Inside each small track roller of a mower, two ball bearings sit with 46 mm between the facing sides of their inner rings. A part is needed between those rings, so that the M12 bolt through them can be tightened without loading the balls sideways. The rings have a 12 mm bore and an outside diameter of 18.4 mm, and the plastic roller that turns around the part narrows to an 18 mm bore. The bolt clamps the stack with 12.5 kN (30 N m), and damp gets in; the yearly need is 2,400.

A plain sleeve does this job, in S235 bright bar, drilled, faced to 46 mm and zinc plated. Its length matters most, since it sets the bearings' distance.

The outside diameter is 16 mm. That leaves 1 mm all round to the turning roller, and keeps the sleeve on the inner rings only. The bore is 12.3 mm, an easy fit on the bolt.

The wall then has 82 mm², so 12.5 kN gives 152 MPa. The 0.3 mm chamfers reduce the end faces to 56 mm², and the rings, whose bores have edges rounded by at least 0.6 mm, touch no more than 49 mm² of that. The pressure there is at least 253 MPa, over the yield of 235, so the ends bed in slightly as the bolt is tightened, while the wall behind them holds. So the bolt's torque is a real limit: an M12 bolt tightened to its own full strength would crush the sleeve.

The model, in CadQuery:

```python
"""Roller sleeve."""

import cadquery as cq

WHEEL_W = 72
WHEEL_DISH = 3
BEARING_SPAN = WHEEL_W - 2 * WHEEL_DISH
ROLLER_BEARING_W = 10
ROLLER_SPACER_D, ROLLER_SPACER_BORE = 16, 12.3  # the roller bolts clamp these, and are tightened to 30 N m
EDGE = 0.3

ROLLER_SLEEVE_L = BEARING_SPAN - 2 * ROLLER_BEARING_W

result = (
    cq.Workplane("XY")
    .circle(ROLLER_SPACER_D / 2)
    .circle(ROLLER_SPACER_BORE / 2)
    .extrude(ROLLER_SLEEVE_L)
    .faces("<Z or >Z")
    .edges("%CIRCLE")
    .chamfer(EDGE)
)
```
